- Rear wall of the welded housing of a pipe rotator. It keeps the housing square, and the whole spindle unit goes in and out through it.
- Datum: the spindle's axis.
- It is welded to the end of an 8 mm shell: 640 mm wide, from 640 mm under the axis to 290 mm above. The shell's upper corners are cut off by 160 mm at 45°, with 20 mm outside bends. The wall's foot is welded to an anchored base plate.
- Passing through: a gear of 336 mm diameter on the axis; a motor plate 296 mm wide at the axis, which narrows to 144 mm and reaches 282 mm below; a brush that reaches 150 mm above.
- A sheet cover is screwed on with six M6 screws at ±234 mm, at heights of -290, -70 and 150 mm.
- Load: up to 1,200 N m about the axis.
- 30 a year.

The wall has to be mostly opening and still brace the shell. It is 10 mm S235, laser-cut to the shell's outline so that the weld runs along the edge. The cover's M6 threads get 10 mm of depth.

The opening is 440 mm wide and runs from 330 mm below the axis to 200 mm above. That clears the gear by 52 mm at the sides and 32 mm on top, and the motor plate by 48 mm below. A frame 100 mm wide remains at the sides and 90 mm on top, with 310 mm of full plate at the foot, where the housing is held.

The weak places are the sloping corners. With square corners the opening would come within 21 mm of the slope. A 70 mm radius leaves 50 mm there.

The part in CadQuery (millimetres):

```python
"""Headstock back."""

import cadquery as cq

HEAD_HALF, HEAD_L, HEAD_Z, HEAD_CHAMFER = 320, 530, (-640, 290), 160
HEAD_SHELL_T = 8
HEAD_REAR_T = 10
HEAD_BEND = 12
HEAD_WINDOW = (440, 530)
HEAD_WINDOW_Z = -65
HEAD_COVER_SCREWS = [(x, z) for x in (-234, 234) for z in (-290, -70, 150)]


def across(y):
    """The workplane (x, z) at y; a positive amount extrudes toward -y."""
    return cq.Workplane("XZ", origin=(0, y, 0))


def headstock_corners():
    low, top = HEAD_Z
    shoulder, crown = top - HEAD_CHAMFER, HEAD_HALF - HEAD_CHAMFER
    return [(HEAD_HALF, low), (HEAD_HALF, shoulder), (crown, top), (-crown, top), (-HEAD_HALF, shoulder), (-HEAD_HALF, low)]


def make_headstock_back():
    back = (
        across(HEAD_L)
        .polyline(headstock_corners())
        .close()
        .extrude(HEAD_REAR_T)
        .edges("|Y and (not <Z)")
        .fillet(HEAD_BEND + HEAD_SHELL_T)
    )
    window = (
        across(HEAD_L)
        .center(0, HEAD_WINDOW_Z)
        .rect(*HEAD_WINDOW)
        .extrude(HEAD_REAR_T)
        .edges("|Y")
        .fillet(70)
    )
    screws = across(HEAD_L).pushPoints(HEAD_COVER_SCREWS).circle(6 / 2).extrude(HEAD_REAR_T)
    return back.cut(window).cut(screws)


result = make_headstock_back()
```
